- Floor of a drone's battery box, and the plate from which its payload hangs.
- Datum: tray centre, x across the craft, y rearward.
- Six posts above, with M4 threads at (±95, ±115) and (±95, 0).
- Payload below: 10 kg on four M4 bolts at (±75, ±100).
- A 7 kg pack, 130 mm wide, stands on top, held by two 25 mm straps across it at about y = ±50.
- Four leg brackets below have M4 threads at (±163, ±57). In a 3 g landing each pulls outward with up to 400 N. The legs' inner faces are 173 mm from the centre.
- The box's door closes at y = -125.
- Outdoors; 200 a year.

The tray works as a tie between the legs and as a floor between the posts. I rout it from 2 mm phenolic laminate, 342 x 252. That reaches 8 mm past the bracket screws, stops 2 mm short of the legs and just covers the door's foot.

As a tie it is easy: 400 N on a 4 mm screw in 2 mm sheet is 50 MPa in bearing.

As a floor it is soft. Taken as a simple strip across 190 mm at 7 GPa, it sags about 7 mm under the pack and 4 more under the payload, and a 3 g landing triples that. The payload bolts are close to the posts, and a stiff payload will help, but this is the tray's weak side and is to be tested.

Strap slots are 28 x 4 at x = ±75, just outside the pack, so that the straps pull down along its sides. Corners are rounded to 20 mm.

The part in FreeCAD (millimetres):

```python
"""Tray."""

import FreeCAD as App
import Part
from FreeCAD import Vector

CLEAR = {2.5: 2.9, 3: 3.4, 4: 4.5}
WALL_T = 1.5
TRAY_T = 2
TRAY_W = 342
TRAY_D = 252
TRAY_CORNER = 20
BOX_HALF = 101.5
BOX_POST_W = 10
BOX_POST_Y = 115
BOX_POST_X = BOX_HALF - WALL_T - BOX_POST_W / 2
BOX_POSTS = [(side * BOX_POST_X, y) for side in (-1, 1) for y in (-BOX_POST_Y, 0, BOX_POST_Y)]
PAYLOAD_HOLES = [(x, y) for x in (-75, 75) for y in (-100, 100)]  # four M4 bolts on 150 x 200 carry the payload close to the posts
STRAP_SLOTS, STRAP_SLOT = [(x, y) for x in (-75, 75) for y in (-50, 50)], (28, 4)  # for the buyer's 25 mm battery straps
LEG_Y = 57
TRAY_SCREW_X = 163
LEGS = [(side, y) for side in (-1, 1) for y in (-LEG_Y, LEG_Y)]
TRAY_HOLES = [(side * TRAY_SCREW_X, y) for side, y in LEGS]


def holes(size, places):
    return [Part.makeCylinder(CLEAR[size] / 2, TRAY_T, Vector(x, y, 0)) for x, y in places]


def slot(x, y):
    length, width = STRAP_SLOT
    r = width / 2
    low, high = y - length / 2 + r, y + length / 2 - r
    outline = Part.Wire([
        Part.LineSegment(Vector(x + r, low, 0), Vector(x + r, high, 0)).toShape(),
        Part.Arc(Vector(x + r, high, 0), Vector(x, high + r, 0), Vector(x - r, high, 0)).toShape(),
        Part.LineSegment(Vector(x - r, high, 0), Vector(x - r, low, 0)).toShape(),
        Part.Arc(Vector(x - r, low, 0), Vector(x, low - r, 0), Vector(x + r, low, 0)).toShape(),
    ])
    return Part.Face(outline).extrude(Vector(0, 0, TRAY_T))


tray = Part.makeBox(TRAY_W, TRAY_D, TRAY_T, Vector(-TRAY_W / 2, -TRAY_D / 2, 0))
corners = [e for e in tray.Edges if e.BoundBox.ZLength > TRAY_T / 2]
tray = tray.makeFillet(TRAY_CORNER, corners)
tray = tray.cut(holes(4, TRAY_HOLES + BOX_POSTS + PAYLOAD_HOLES) + [slot(x, y) for x, y in STRAP_SLOTS])

result = tray
Part.show(result)
```
